- Holds a customer's motor in line with the screw of a linear table and encloses the coupling between them.
- Datum: screw axis, in the table's seating face. The table's base lies 23 mm below the axis; this end overhangs the bed, so mount and motor may hang lower than the base.
- Table side: a 28.5 mm centring recess, 2.5 deep; M5 threads at (±23, ±8), 11.5 deep. A 20 mm locknut stands 2 mm out of the face, and the 8 mm screw shaft 17 mm.
- Motor side: NEMA 23, with a 38.1 mm pilot, M5 on a 47.14 mm square and a shaft 31.75 mm long.
- Coupling: 42 mm long, up to 32 mm across, gripping 11.5 mm of the screw shaft. A clamp screw lies about 5.5 mm from each end, 11.5 mm to one side or the other of the axis, and is tightened from above with the motor on.
- Torque up to 1.2 N·m, 4,000 rev/min. Dry workshop; motors are changed often.
- 800 a year.

The length follows from the shafts. The screw reaches 17 mm in. With a mount 63 mm long, the motor's shaft stops 63 − 17 − 31.75 = 14.25 mm short of it, and the coupling grips about 16 mm of that shaft.

It is milled from 60 mm square 6061-T6 bar to 58 mm, close to the motor's own outline, and anodised. A spigot of 28.46 mm centres it on the table and a 38.15 mm recess centres the motor. The 35 mm bore gives the coupling room; it narrows to 24 mm in the last 4 mm before the seat and through the spigot, which still passes the locknut.

The four table screws lie in deep 9.5 mm counterbores entered from the motor face. Only 10 mm is left under their heads, so short screws do. The price is that the motor must come off before the mount can. Two rows of 7.8 mm holes in the top, 11 and 42 mm from the seat, stand over the clamp screws. They stay open, and a 32 mm coupling turns 14.9 mm below the top face. ISO 13857 asks for 5 mm behind a round hole of up to 8 mm, but for 20 mm behind one of 8 to 10 mm: holes of 9.5 mm, with 14.5 mm behind them, would miss that by 5.5 mm and need plugs, which are soon lost where motors are changed often. A 4 mm key, 4.6 mm over its corners, has 1.6 mm to spare all round. It goes in only with the motor's supply off.

CAD program (FreeCAD, mm):

```python
"""Motor mount. Its origin is on the screw's axis, in the face that bears on the table."""

import FreeCAD as App
import Part
from FreeCAD import Vector

SIDES = (-1, 1)
PITCH = {2.5: 0.45, 3: 0.5, 4: 0.7, 5: 0.8}
CLEAR = {2.5: 2.9, 3: 3.4, 4: 4.5, 5: 5.5}
COUNTERBORE = {3: 6, 4: 7.5, 5: 9.5}
RUN_OUT = 1.6  # pitches of core hole under a blind thread
LEAD_IN = 0.3
PILOT_D = 28.5
MOUNT_W, MOUNT_L, MOUNT_EDGE = 58, 63, 0.5
NEMA_PILOT_D, NEMA_PILOT_DEPTH, NEMA_SQUARE, NEMA_TAP = 38.15, 4, 47.14, 10
COUPLING_ROOM_D, MOUNT_BACK_T, MOUNT_BORE = 35, 4, 24
SPIGOT_D, SPIGOT_L = PILOT_D - 0.04, 2
MOUNT_SCREW_X = 23
MOUNT_SCREW_Z = 8
MOUNT_GRIP = 10
ACCESS_D, ACCESS_X, ACCESS_Y, ACCESS_Z = 7.8, 11.5, (-11, -42), 6  # no hole over 8, which keeps fingers off the coupling
UP = Vector(0, 0, 1)
FRONT = Vector(0, -1, 0)


def pair(x, y, z):
    return [Vector(side * x, y, z) for side in SIDES]


def four(x, y, z):
    return [p for side in SIDES for p in pair(x, y, side * z)]


ACCESS_HOLES = [p for y in ACCESS_Y for p in pair(ACCESS_X, y, MOUNT_W / 2)]


def core_depth(d, depth):
    return round(depth + RUN_OUT * PITCH[d], 1)


def drill(shape, points, way, d, depth, lead_in=0):
    """Holes in the face that looks that way."""
    into = way * -1
    for p in points:
        shape = shape.cut(Part.makeCylinder(d / 2, depth, p, into))
        if lead_in:
            shape = shape.cut(Part.makeCone(d / 2 + lead_in, d / 2, lead_in, p, into))
    return shape


def tap(shape, points, way, d, depth, lead_in=0):
    """Blind threads, with the core hole that runs on under them."""
    shape = drill(shape, points, way, d - PITCH[d], core_depth(d, depth))
    return drill(shape, points, way, d, depth, lead_in)


def mount_outline():
    h = MOUNT_W / 2
    c = h - MOUNT_EDGE
    corners = [(h, -c), (h, c), (c, h), (-c, h), (-h, c), (-h, -c), (-c, -h), (c, -h), (h, -c)]
    return Part.Face(Part.makePolygon([Vector(x, 0, z) for x, z in corners]))


face = Vector(0, -MOUNT_L, 0)
mount = mount_outline().extrude(FRONT * MOUNT_L)
mount = mount.makeChamfer(MOUNT_EDGE, [e for e in mount.Edges if e.CenterOfMass.y < -MOUNT_L + 0.01])
spigot = Part.makeCylinder(SPIGOT_D / 2, SPIGOT_L, Vector(0, 0, 0), Vector(0, 1, 0))
spigot = spigot.makeChamfer(LEAD_IN, [e for e in spigot.Edges if e.CenterOfMass.y > SPIGOT_L - 0.01])
mount = mount.fuse(spigot).removeSplitter()
mount = drill(mount, [face], FRONT, NEMA_PILOT_D, NEMA_PILOT_DEPTH, LEAD_IN)  # takes the 38.1 pilot of a NEMA 23 motor
mount = drill(mount, [face], FRONT, COUPLING_ROOM_D, MOUNT_L - MOUNT_BACK_T)
mount = drill(mount, [face], FRONT, MOUNT_BORE, MOUNT_L + SPIGOT_L)
mount = tap(mount, four(NEMA_SQUARE / 2, -MOUNT_L, NEMA_SQUARE / 2), FRONT, 5, NEMA_TAP, LEAD_IN)
mount = drill(mount, four(MOUNT_SCREW_X, -MOUNT_L, MOUNT_SCREW_Z), FRONT, COUNTERBORE[5], MOUNT_L - MOUNT_GRIP, LEAD_IN)
mount = drill(mount, four(MOUNT_SCREW_X, -MOUNT_L, MOUNT_SCREW_Z), FRONT, CLEAR[5], MOUNT_L)
mount = drill(mount, ACCESS_HOLES, UP, ACCESS_D, MOUNT_W / 2 - ACCESS_Z, LEAD_IN)  # a key reaches the coupling's clamp screws

result = mount.removeSplitter()
Part.show(result)
```
